The machine bay of a refrigerated counter is open at the rear. This part closes it, lets the condenser's warm air out and comes off for service. The air passes a 313 cm² window on its way through the condenser, and the outlet should be freer than that. A 12 mm test finger must not get in. The back faces a kitchen wall and takes knocks when the counter is pushed into place.

Measured from the cabinet's middle (x), front face (y) and floor (z): the side skins have rear flanges from x = ±422 to ±450, with M5 rivet nuts at x = ±437, z = 60 and 270. The nuts' heads form the seat at y = 641, and the nuts may be a millimetre out of place. The chamber's underside is at z = 299, and the base rails' at 30.8. An insulated pipe, lying between z = 183 and 213, comes as near as y = 627. Make 2,000 a year.

A thin perforated sheet bends easily, so the long upper and lower edges are folded in by 20 mm. With those, 0.6 mm galvanised steel is enough, and it is cheap for a face that looks at a wall.

The sheet is 896 mm wide and 265 mm high, 2 mm short of the chamber's underside. The folded edges end at x = ±412, so they pass between the side skins' flanges with 10 mm to spare.

Air leaves through 150 upright slots of 8 x 50 mm, in three rows of fifty. Each opens 386 mm², together 580 cm², nearly twice the condenser's window. The 8 mm width stops the test finger, and 8 mm of metal is left between neighbouring slots.

The four screw holes are slots too, 8.5 x 7 mm, lying crosswise, so they accept nuts that are a millimetre out of place, sideways or up and down. Slots 5.5 mm high would leave an M5 screw only 0.25 mm up or down, 0.75 mm short of the millimetre that a nut may be out; 7 mm leaves it 1 mm. A 15 mm washer goes under each screw's 9.5 mm head, which alone would leave 0.5 mm of the slot's end open when a nut is a millimetre out sideways. Laser cutting and two folds need no special tool.

The model, in CadQuery:

```python
"""Rear grille. Its long edges are folded in for stiffness."""

import cadquery as cq

LINER_T = 0.6
M5_CLEAR = 5.5
INSERT_HEAD = 1
HALF = 450
DEPTH = 640
LEG = 33
UNDERSIDE = 299
GRILLE_X, GRILLE_Z, GRILLE_SLOT, GRILLE_PITCH, GRILLE_COUNT, GRILLE_MID = 448, (32, UNDERSIDE - 2), (8, 50), (16, 60), (50, 3), 190
GRILLE_Y, GRILLE_SCREW_X, GRILLE_SCREW_Z, GRILLE_FLANGE = DEPTH + INSERT_HEAD, HALF - 13, (60, 270), 20


def across(y):
    """The sketch plane (x, z) at depth y; it faces the front."""
    return cq.Workplane("XZ", origin=(0, y, 0))


t, (low, high), back, x = LINER_T, GRILLE_Z, GRILLE_Y + LINER_T, HALF - LEG - 5

inside = (
    cq.Workplane("XY", origin=(0, back - GRILLE_FLANGE, low + t))
    .box(2 * x, GRILLE_FLANGE - t, high - low - 2 * t, centered=(True, False, False))
    .edges("|X and >Y")
    .fillet(t)
)
folded = (
    cq.Workplane("XY", origin=(0, back - GRILLE_FLANGE, low))
    .box(2 * x, GRILLE_FLANGE, high - low, centered=(True, False, False))
    .edges("|X and >Y")
    .fillet(2 * t)
    .cut(inside)
)

plate = (
    across(back)
    .center(0, (low + high) / 2)
    .rect(2 * GRILLE_X, high - low - 4 * t)
    .extrude(t)
)
slots = (
    across(back)
    .center(0, GRILLE_MID)
    .rarray(*GRILLE_PITCH, *GRILLE_COUNT)
    .slot2D(GRILLE_SLOT[1], GRILLE_SLOT[0], 90)
    .extrude(t)
)
screw_slots = (
    across(back)
    .pushPoints([(s * GRILLE_SCREW_X, z) for s in (-1, 1) for z in GRILLE_SCREW_Z])
    .slot2D(M5_CLEAR + 3, M5_CLEAR + 1.5)  # for nuts a millimetre out of place; a 15 mm washer covers each
    .extrude(t)
)

result = folded.union(plate).cut(slots).cut(screw_slots)
```
